- Job: hold six neck servos, one body servo and a speaker inside a robot's turning body. 10,000 a year, dry indoor use.
- Datum: body axis, heights from the desk; u runs outward and v across at bearings -30°, 90° and 210°.
- Neck servos: at each bearing a pair, 23 (u) x 40 (v), centred at u 57.7, standing from 55.5 to 89.5. Stall torque 0.52 N m each.
- A cap at 89.5 is screwed down at u 57, v ±25 (2.6 mm screws).
- Below: a ring at height 35 over pilots for 2.6 mm screws at u 59, v ±10.
- Body servo: back face at 54, case x ±10, y -9.5 to 24.5, holes at x ±8, y -7.5 and 22.5. It must set the carrier's position. Stall 0.93 N m.
- Speaker: flange at 77, centre y -12, basket 37 across and 16 deep, ears ±24 in y; needs a closed space behind and a way out for two 1.1 mm wires.
- Leads roll at radius 28 to 36, below height 53.5, from 160° to 360° and need a roof. A 2.5 mm cable tie holds them to the deck at bearing -20°, radius 31.6.

One PC moulding joins all seven servos, so their positions don't add up over several pieces. A 2 mm deck carries three pockets, 9 mm high with 1.6 mm walls. Crush ribs bite 0.02 mm on each pair, while the walls stand 0.25 mm off.

Below, short fences leave the body servo 0.05 mm a side. The leg holes are 3.2 mm for 2.6 mm screws, so the servo places the carrier before the legs are tightened. The legs are hollow, 5.5 mm, and open through the pocket floors: their screws go in from above before the neck servos do.

The speaker sits on a round box with a 37.6 mm bore. Two 1.2 mm slots in its rim take the wires, and the flange closes them. The cap's posts are 36 mm tall, so webs tie them to the pockets; they are cored from below to keep the walls even. In one sector the deck widens to roof the rolling leads.

The part in build123d (millimetres):

```python
"""Servo carrier. Three pockets for pairs of neck servos, on a deck that carries the body servo below and the speaker's back box above."""

import math
from build123d import *

PLATE = 2  # inner mouldings
RIB = 1.4
DRAFT = 1
FINE_DRAFT = 0.6  # ribs, bosses and bores
LEAD_IN = 0.4
ROOT = 0.5
PILOT = {2: 1.6, 2.6: 2.1}  # for thread-forming screws
CLEAR = {2: 2.3, 2.5: 2.8, 2.6: 2.9, 3: 3.4}
BOSS = {2: 4.6, 2.6: 5.8}
CRUSH, CRUSH_HIGH = 0.02, 0.25  # crush ribs bite by the first and stand off their wall by the second
PILOT_DEEP, CORE_D = 8, 3.4  # a tall post is cored out from its other end
TIE_WIDE, TIE_THICK, TIE_SPAN, TIE_PLAY = 2.5, 1, 7.5, 0.5  # cable ties
PAD_THICK = 1
FOOT_FLOOR = PAD_THICK + PLATE
BATTERY = (67, 37, 20)  # two 18650 cells
BEARING_WIDE = 13
BEARING_Z = 20
BEARING_TOP = BEARING_Z + BEARING_WIDE
TURNTABLE_Z = FOOT_FLOOR + BATTERY[2] + 1
BRACKET_THICK = 2
BRACKET_Z = TURNTABLE_Z + PLATE
LOOP_R = 31.6
LOOP_START = 15
LOOP_END = -20
SERVO_WIDE, SERVO_LONG, SERVO_DEEP, SERVO_NOSE = 20, 34, 23, 9.5
HORN_HIGH = 3
SERVO_HOLES = [(s * 8, y) for y in (7.5, -22.5) for s in (-1, 1)]  # 16 x 30
SERVO_BACK = HORN_HIGH + SERVO_DEEP
PAIRS = (-30, 90, 210)
LEGS = [(pair, side) for pair in PAIRS for side in (-1, 1)]
SHAFT_Z, SHAFT_V, LOWER_U = 80, SERVO_WIDE / 2, 36.7
CRANK_THICK = 2
BALL_STAND = 4.5
HORN_U = LOWER_U + BALL_STAND + CRANK_THICK
POCKET_U = HORN_U + HORN_HIGH + SERVO_DEEP / 2
POCKET = (SERVO_DEEP + 2 * CRUSH_HIGH, 2 * SERVO_WIDE + 2 * CRUSH_HIGH)
POCKET_WALL = 1.6
POCKET_HIGH = 9
POCKET_CORNER = 0.7
DECK_TOP = SHAFT_Z + SERVO_NOSE - SERVO_LONG
DECK_Z = DECK_TOP - PLATE
CAP_Z = SHAFT_Z + SERVO_NOSE
ARM_WIDE = 22
ARM_RIB = 4.5
ARM_RIB_V, ARM_RIB_FROM, POST_WEB = 9.6, (10, 26, 10), 4.6  # the carrier's ribs, and the webs that tie its posts to a wall
DECK_HUB, ROOF_R, ROOF_FROM = 22, 36.5, 160  # from the last, a bearing, round to 360 degrees the deck roofs the rolling leads
NEST_PLAY, NEST_HIGH, LEG_CLEAR = 0.05, 2.5, 3.2  # the carrier centres itself on the body servo before its legs are screwed down
NEST_FENCE_Y = (0, 16.5)  # beside the servo's sockets
BODY_SERVO_TOP = BRACKET_Z + BRACKET_THICK + SERVO_BACK
LEG_U, LEG_BORE, COLUMN_U, COLUMN_V = 59, 5.5, 57, 25
SPEAKER_D = 40
SPEAKER_EARS = 48
SPEAKER_Y = -12
SPEAKER_Z = 77
SPEAKER_SCREWS = [(0, SPEAKER_Y + s * SPEAKER_EARS / 2) for s in (-1, 1)]
CUP_BORE = 37.6
CUP_WALL = 1.8
LEAD_SLOTS, LEAD_SLOT_WIDE, LEAD_SLOT_LONG = (25, 33), 1.2, 8  # bearings in the box's rim; the wires fill the slots and the flange closes them
X, Y, Z = Vector(1, 0, 0), Vector(0, 1, 0), Vector(0, 0, 1)
CUT = Mode.SUBTRACT


def tan(degrees):
    return math.tan(math.radians(degrees))


def neck(pair, u, v, z=0):
    """A point in the frame of one pair of legs."""
    return Vector(u, v, z).rotate(Axis.Z, pair)


def peg(at, way, long, d, draft=0.0):
    """A round boss or core that starts with diameter d, and widens by its draft."""
    plane = Plane(at, z_dir=way)
    return Solid.make_cone(d / 2, d / 2 + long * tan(draft), long, plane) if draft else Solid.make_cylinder(d / 2, long, plane)


def pilot(at, way, deep, d):
    """A hole with a lead-in at its mouth; one for a thread-forming screw has draft."""
    return peg(at, way, deep, d, -FINE_DRAFT * (d in PILOT.values())).fuse(peg(at, way, LEAD_IN, d + 2 * LEAD_IN, -45))


def arc_of(profile, start, arc):
    """A profile of (radius, height) turned about the body's axis, from one bearing through so many degrees."""
    return Solid.revolve(Face(Wire.make_polygon([neck(start, r, 0, z) for r, z in profile])), arc, Axis.Z)


def hollow(part, edge):
    """Whether two faces of the part meet at that edge in a sharp inside corner."""
    at = edge @ 0.5
    normals = [face.normal_at(at) for face in part.faces() if edge in face.edges()]
    return len(normals) == 2 and normals[0].get_angle(normals[1]) > 30 and part.is_inside(at + (normals[0] - normals[1]).normalized() * 0.02)


def roots(part, z):
    """The sharp inside corners that lie level at height z."""
    return ShapeList(edge for edge in part.edges() if all(abs((edge @ t).Z - z) < 0.01 for t in (0, 0.5, 1)) and hollow(part, edge))


def floor_rounded(room, r):
    """A pocket's room, with a radius round its floor."""
    return room.fillet(r, room.faces().sort_by(Axis.Z)[0].edges())


def rib(at, high, long, along):
    """An upright rib with draft and a rounded root; at is the middle of its foot."""
    blade = slab(at, Z, high, (long, RIB), 0, -FINE_DRAFT, along).fuse(slab(at, -Z, ROOT, (long + 2.4 * ROOT, RIB + 2.4 * ROOT), across=along))
    return blade.fillet(ROOT, roots(blade, at.Z))


def post_core(foot, top):
    return peg(foot, Z, top - PILOT_DEEP - PLATE - Vector(foot).Z, CORE_D, -FINE_DRAFT)


def slab(at, way, long, size, r=0.0, draft=0.0, across=X):
    """A rectangle with round corners, drawn out along way; it widens by its draft."""
    rims = []
    for rise in (0, long):
        grow = rise * tan(draft)
        rim = Wire.make_rect(size[0] + 2 * grow, size[1] + 2 * grow)
        rims.append(Plane(at, across, way).offset(rise) * (rim.fillet_2d(r + grow, rim.vertices()) if r else rim))
    return Solid.make_loft(rims, ruled=True)


def tie_way(tie):
    """Two slots through a plate, and a groove between them that takes the back of a cable tie."""
    slot = (TIE_THICK + TIE_PLAY, TIE_WIDE + TIE_PLAY)
    slots = [slab((s * (TIE_SPAN + slot[0]) / 2, 0, -TIE_THICK), Z, PLATE, slot) for s in (-1, 1)]
    return [tie * cut for cut in (*slots, slab((0, 0, 0), -Z, TIE_THICK, (TIE_SPAN, slot[1])))]


CARRIER_SCREWS = [neck(pair, LEG_U, side * SHAFT_V) for pair, side in LEGS]
CAP_SCREWS = [neck(pair, COLUMN_U, side * COLUMN_V) for pair, side in LEGS]
CARRIER_POSTS = [p + Z * CAP_Z for p in CAP_SCREWS] + [Vector(x, y, SPEAKER_Z) for x, y in SPEAKER_SCREWS]
LOOP_TIES = [Plane(neck(a, LOOP_R, 0, z), neck(a, 1, 0), way) for a, z, way in ((LOOP_START, TURNTABLE_Z + TIE_THICK, Z), (LOOP_END, DECK_TOP - TIE_THICK, -Z))]


def servo_nest():
    """The recess for the body servo's back, 0.5 deep in the deck's underside."""
    return slab((0, SERVO_LONG / 2 - SERVO_NOSE, BODY_SERVO_TOP), -Z, BODY_SERVO_TOP - DECK_Z, (SERVO_WIDE + 2 * NEST_PLAY, SERVO_LONG + 2 * NEST_PLAY), 1)


def nest_fences():
    """Short walls round the body servo's back, whose slant leads it in."""
    side, ends, middle = (SERVO_WIDE + RIB) / 2 + NEST_PLAY, (SERVO_LONG + RIB) / 2 + NEST_PLAY, SERVO_LONG / 2 - SERVO_NOSE
    fences = [(s * side, y, (RIB, 4)) for s in (-1, 1) for y in NEST_FENCE_Y] + [(0, middle + s * ends, (8, RIB)) for s in (-1, 1)]
    return [slab((x, y, DECK_Z), -Z, NEST_HIGH, size, 0, -5) for x, y, size in fences]


def pocket_ribs(pair):
    """Crush ribs round a pair of neck servos: a straight crest between drafted flanks, and a lead-in at the top."""
    high, u, v = POCKET_HIGH - 2.5, SERVO_DEEP / 2 - CRUSH, SERVO_WIDE - CRUSH
    crests = [(su * u, sv * SHAFT_V * k, neck(pair, su, 0)) for su in (-1, 1) for sv in (-1, 1) for k in (0.5, 1.5)] + [(su * 7, sv * v, neck(pair, 0, sv)) for su in (-1, 1) for sv in (-1, 1)]
    rings = ((0, 0.8, 0), (high, 0.4, 0), (high + 1.8, 0.4, 2 * CRUSH_HIGH))  # height, radius, and how far behind the crest
    return [Solid.make_loft([Wire.make_circle(r, Plane(neck(pair, POCKET_U + du, dv, DECK_TOP + z) + out * (r + back), out, Z)) for z, r, back in rings], ruled=True) for du, dv, out in crests]


def lead_way(bearing):
    """The way of a speaker wire out of the back box: up at 45 degrees beside the basket, and close under the edge of the flange."""
    return Axis(neck(bearing, SPEAKER_D / 2, 0, SPEAKER_Z - LEAD_SLOT_WIDE / math.sqrt(2)) + Y * SPEAKER_Y, neck(bearing, 1, 0, 1))


def lead_slot(bearing):
    """A round-bottomed slot in the back box's rim, into which a wire is laid from above."""
    way = lead_way(bearing)
    return [peg(way.position - way.direction * LEAD_SLOT_LONG / 2, way.direction, LEAD_SLOT_LONG, LEAD_SLOT_WIDE),
            slab(way.position, neck(bearing, -1, 0, 1), LEAD_SLOT_LONG / 2, (LEAD_SLOT_LONG, LEAD_SLOT_WIDE), 0, 2 * DRAFT, way.direction)]


box = [size + 2 * POCKET_WALL for size in POCKET]
reach, leg_foot, cup_high = POCKET_U - POCKET[0] / 2 - POCKET_WALL / 2, BEARING_TOP + PLATE, SPEAKER_Z - DECK_TOP
with BuildPart() as carrier:
    with BuildSketch(Plane.XY.offset(DECK_Z)):
        Circle(DECK_HUB)
        with PolarLocations(reach / 2, 3, PAIRS[0]):
            Rectangle(reach, ARM_WIDE)
        with Locations((0, SPEAKER_SCREWS[0][1] / 2)):
            SlotCenterToCenter(-SPEAKER_SCREWS[0][1], 9, rotation=90)
    extrude(amount=PLATE)
    add(arc_of([(DECK_HUB - 1, DECK_Z), (ROOF_R, DECK_Z), (ROOF_R, DECK_TOP), (DECK_HUB - 1, DECK_TOP)], ROOF_FROM, 360 - ROOF_FROM))
    add(peg((0, SPEAKER_Y, SPEAKER_Z), -Z, cup_high, CUP_BORE + 2 * CUP_WALL, FINE_DRAFT))
    fillet(roots(carrier.part, DECK_TOP), CUP_WALL / 2)
    add([slab(neck(pair, POCKET_U, 0, DECK_Z), Z, PLATE + POCKET_HIGH, box, 2.5, -FINE_DRAFT, neck(pair, 1, 0)) for pair in PAIRS])
    add([peg(p + Z * leg_foot, Z, DECK_Z - leg_foot, LEG_BORE + 3.2, FINE_DRAFT) for p in CARRIER_SCREWS])
    fillet(roots(carrier.part, DECK_TOP) + roots(carrier.part, DECK_Z), POCKET_WALL / 2)
    add([rib(neck(pair, (reach + start) / 2, side * ARM_RIB_V, DECK_TOP), ARM_RIB, reach - start, neck(pair, 1, 0)) for pair, start in zip(PAIRS, ARM_RIB_FROM) for side in (-1, 1)])
    add([slab((0, SPEAKER_Y + s * (CUP_BORE / 2 + CUP_WALL), SPEAKER_Z), -Z, cup_high, (POST_WEB, 3), 0, FINE_DRAFT) for s in (-1, 1)])
    add([slab(neck(pair, COLUMN_U, side * box[1] / 2, DECK_Z), Z, POCKET_HIGH, (POST_WEB, 3), 0, -FINE_DRAFT, neck(pair, 1, 0)) for pair, side in LEGS])
    add([peg(top, -Z, top.Z - DECK_Z, BOSS[2.6] + 0.4, FINE_DRAFT) for top in CARRIER_POSTS] + nest_fences())
    for pair in PAIRS:
        add(floor_rounded(slab(neck(pair, POCKET_U, 0, DECK_TOP), Z, POCKET_HIGH, POCKET, POCKET_CORNER, FINE_DRAFT, neck(pair, 1, 0)), POCKET_WALL / 4), mode=CUT)
        add(slab(neck(pair, POCKET_U, 0, DECK_TOP + POCKET_HIGH - LEAD_IN), Z, LEAD_IN, POCKET, POCKET_CORNER, 45, neck(pair, 1, 0)), mode=CUT)
        add(pocket_ribs(pair))
    add([floor_rounded(peg((0, SPEAKER_Y, SPEAKER_Z), -Z, cup_high, CUP_BORE, -FINE_DRAFT), CUP_WALL / 2), servo_nest()], mode=CUT)
    add([cut for bearing in LEAD_SLOTS for cut in lead_slot(bearing)], mode=CUT)
    add([peg(p + Z * (leg_foot + PLATE), Z, DECK_TOP - leg_foot - PLATE, LEG_BORE, FINE_DRAFT) for p in CARRIER_SCREWS], mode=CUT)
    add([peg(p + Z * leg_foot, Z, PLATE, LEG_CLEAR) for p in CARRIER_SCREWS], mode=CUT)
    add([pilot(top, -Z, PILOT_DEEP, PILOT[2.6]) for top in CARRIER_POSTS], mode=CUT)
    add([post_core((top.X, top.Y, DECK_Z), top.Z) for top in CARRIER_POSTS], mode=CUT)
    add([peg((x, -y, DECK_Z), Z, PLATE, CLEAR[2]) for x, y in SERVO_HOLES] + tie_way(LOOP_TIES[1]), mode=CUT)

result = carrier.part
```
